The work platform of a bench instrument rises on four ramps. The operator sets its height from the front with the part wanted here, which draws the ramps' crosshead forward to lift.

Distances run rearward from the seat on the platform's front; the axis is 23 mm above the bench.

- **Bearing:** a bronze bush, 8 mm bore and 12 mm long, flush with the seat, in a boss 14 mm thick. The seat lies in a 16 mm round recess. The boss's rear face is flat, with 6 mm free behind it.
- **Crosshead:** brass, with an M8 x 1.25 thread 20 mm long. Its front face travels from 54 to 94 mm.
- **Room:** free to 150 mm.
- **Load:** 6 kg on the ramps and 6 N from a spring make 65 N. On a slope of 0.4 that pulls rearward with 26 N; allow 50 N with friction.
- The height must hold when the fingers let go, and the part must stay in place when turned either way.
- Clean room, alcohol wiping. 120 are needed a year.

Knob, bearing journal and thread share one axis, so I turn them as one piece from 303 stainless and passivate it. There is no joint to work loose and no coating to wear off under the fingers.

- **Thread:** M8 from 50 mm to the tip at 120 mm. The crosshead covers 54 to 114 mm, so it always has full engagement. The lead is 1.25 / (π x 7.2) = 0.055, well below the friction of brass on steel, so the height holds itself.
- **Thrust:** the load pulls rearward, so a 14.5 mm shoulder takes it on the seat. It turns freely in the 16 mm recess.
- **Retention:** a groove at 14.1 mm takes a 0.7 mm E-clip behind the boss. End play is about 0.15 mm.
- **Journal:** 7.95 mm in the 8 mm bush. The thread passes through the same bush, so the screw goes in from the front.
- **Knob:** an 18 mm rim, to be knurled, leaves 14 mm above the bench for a finger.

A 6 mm relief lets the threading tool run out.

CAD program (CadQuery, mm):

```python
"""Height screw. Knurled knob and M8 screw in one; z = 0 is the shoulder that bears on the platform."""

import cadquery as cq

RELIEF = {3: 2.2, 4: 2.9, 6: 4.6, 8: 6}
SCREW_BOSS = 14
SCREW_L = 120
KNURL_D, KNURL_Z, KNURL_STEP = 18, (-22, -11.5), 3
CLIP_GROOVE, SCREW_RELIEF = (SCREW_BOSS + 0.1, SCREW_BOSS + 0.85), (47, 50)


def turned(corners):
    """A body of revolution about z through corners (diameter, z)."""
    section = cq.Workplane("XZ").polyline([(d / 2, z) for d, z in corners]).close()
    return section.revolve(360, (0, 0), (0, 1))


def notch(d, root, z):
    """The corners of a groove in a turned outline."""
    return [(d, z[0]), (root, z[0]), (root, z[1]), (d, z[1])]


(end, neck), journal = KNURL_Z, 7.95
screw = turned([
    (0, end), (KNURL_D - 3, end), (KNURL_D - 1, end + 1),
    (KNURL_D - 1, end + KNURL_STEP - 0.5), (KNURL_D, end + KNURL_STEP),
    (KNURL_D, neck - 0.5), (KNURL_D - 1, neck), (14.5, neck), (14.5, 0), (journal, 0),
    *notch(journal, 6, CLIP_GROOVE),
    (journal, SCREW_RELIEF[0]), (RELIEF[8], SCREW_RELIEF[0]),
    (RELIEF[8], SCREW_RELIEF[1]), (8, SCREW_RELIEF[1]),
    (8, SCREW_L - 1), (6, SCREW_L), (0, SCREW_L),
])

result = screw
```
